At the end of a robot arm, this housing joins the gripper to the tool flange and shelters a small circuit board. From the flange's face: four M5 threads on a Ø31.5 circle at 45°, a Ø20 recess, and a Ø5 pin 15.75 mm off the axis, along the lid's 66 mm length, that stands out 4 mm; a 3.4 mm cable comes through the middle. The far end is closed by a lid of 66 × 46 mm that bears the gripper, with M2.5 screws at ±28.5, ±19 mm that reach 5.5 mm past it. The lid carries a 48 × 36 mm board, whose plug hangs 24 mm below the lid's joint. The cable needs a slack loop, bent to 10 mm radius, so that the lid can be lifted. A 100 N push on the fingers gives 19 N m at the flange. Make 50 a year.

The box is part of the arm's load path, so it is milled from solid 6061 rather than folded. Its outline follows the lid, 66 × 46 mm, with 2 mm walls that leave 62 × 42 inside for the board.

The height is 51.5 mm. Less the 4 mm floor and the 24 mm of board and plug, about 23 mm stays for the cable's loop.

A 2 mm spigot centres the box in the flange's recess, and the pin enters a hole in the floor and stops it turning. Four M5 screws go in through the open mouth. At 19 N m the most loaded one sees up to 19 / (2 × 0.0158) = 600 N, which an M5 hardly notices. The walls are too thin for threads, so the corners are left solid and tapped M2.5, 7 mm deep. A 10 mm hole in the floor passes the cable and takes a bush.

The model, in build123d:

```python
"""Wrist box. The flange's face is at z = 42.5, and the lid's joint above it at z = 94."""

import math
from build123d import *

PITCH = {2: 0.4, 2.5: 0.45, 3: 0.5, 4: 0.7, 5: 0.8, 6: 1, 8: 1.25, 16: 1.5}
CLEAR = {2: 2.4, 2.5: 2.9, 3: 3.4, 4: 4.5, 5: 5.5, 6: 6.6, 8: 9}
FIT = 0.02  # off the radius of a pilot
LEAD = 0.5


def polar(r, angle):
    return r * math.cos(math.radians(angle)), r * math.sin(math.radians(angle))


def circle_of(r, angles):
    return [polar(r, a) for a in angles]


def corners(x, y):
    return [(x, y), (-x, y), (-x, -y), (x, -y)]


BIG_DOWEL_D = 5
ADAPTER_TO = 42.5
TOOL_HOLES, TOOL_DOWEL, TOOL_BORE = circle_of(15.75, range(45, 360, 90)), (15.75, 0), 20  # ISO 9409-1-31.5-4-M5
BOX_W, BOX_D, BOX_TO, BOX_CORNER, BOX_ROUND, BOX_MOUTH_ROUND = 66, 46, 94, 5, 4, 1
BOX_WALL, BOX_FLOOR, BOX_BORE, BOX_SPIGOT = 2, 4, 10, 2
LID_HOLES = corners(28.5, 19)
LID_THREAD = 7


def outline(points, plane=Plane.XY):
    """A face through (u, v) corners. A third number rounds that corner, or bevels it if negative."""
    with BuildSketch(plane) as sketch:
        with BuildLine():
            Polyline(*[p[:2] for p in points], close=True)
        make_face()
        for u, v, size in (p for p in points if len(p) == 3):
            corner = sketch.vertices().sort_by_distance((u, v, 0))[0]
            fillet(corner, size) if size > 0 else chamfer(corner, -size)
    return sketch.sketch


def down(z):
    """A face at height z that looks up: holes on it go down."""
    return Plane.XY.offset(z)


def drill(plane, points, d, start, end):
    """Round holes at points of a plane, between two heights above it."""
    with Locations(*[plane.location * Pos(*p, (start + end) / 2) for p in points]):
        Cylinder(d / 2, abs(end - start), mode=Mode.SUBTRACT)


def tap(plane, points, d, start, end):
    """Blind threads: the core hole goes two pitches further."""
    drill(plane, points, d, start, end)
    drill(plane, points, d - PITCH[d], start, end + math.copysign(2 * PITCH[d], end - start))


def rim(part, z):
    """The outer edges of the largest flat face at height z."""
    return part.faces().filter_by(Plane.XY).filter_by_position(Axis.Z, z - 1e-4, z + 1e-4).sort_by(SortBy.AREA)[-1].outer_wire().edges()


XY, CENTRE = Plane.XY, [(0, 0)]


def box_room(z, less=0):
    """The inside of the box, with the corners left for the lid's screws."""
    x, y = BOX_W / 2 - BOX_WALL - less, BOX_D / 2 - BOX_WALL - less
    return outline([(u * a, v * b, r) for u, v in corners(1, 1)
                    for a, b, r in [(x, y - 8.5, 5.2 - less), (x - 8.5, y, 5.2 - less)][::u * v]], down(z))


with BuildPart() as box:
    with BuildSketch(down(ADAPTER_TO)):
        RectangleRounded(BOX_W, BOX_D, BOX_CORNER)
    extrude(amount=BOX_TO - ADAPTER_TO)
    fillet(rim(box, ADAPTER_TO), BOX_ROUND)
    fillet(rim(box, BOX_TO), BOX_MOUTH_ROUND)
    with Locations((0, 0, ADAPTER_TO - BOX_SPIGOT / 2)):
        Cylinder(TOOL_BORE / 2 - FIT, BOX_SPIGOT)
    chamfer(rim(box, ADAPTER_TO - BOX_SPIGOT), LEAD)
    extrude(box_room(BOX_TO), ADAPTER_TO + BOX_FLOOR - BOX_TO, dir=(0, 0, 1), mode=Mode.SUBTRACT)
    drill(XY, CENTRE, BOX_BORE, 0, BOX_TO)
    drill(XY, TOOL_HOLES, CLEAR[5], 0, BOX_TO)
    drill(XY, [TOOL_DOWEL], BIG_DOWEL_D + 0.1, 0, BOX_TO)
    tap(XY, LID_HOLES, 2.5, BOX_TO, BOX_TO - LID_THREAD)

result = box.part
```
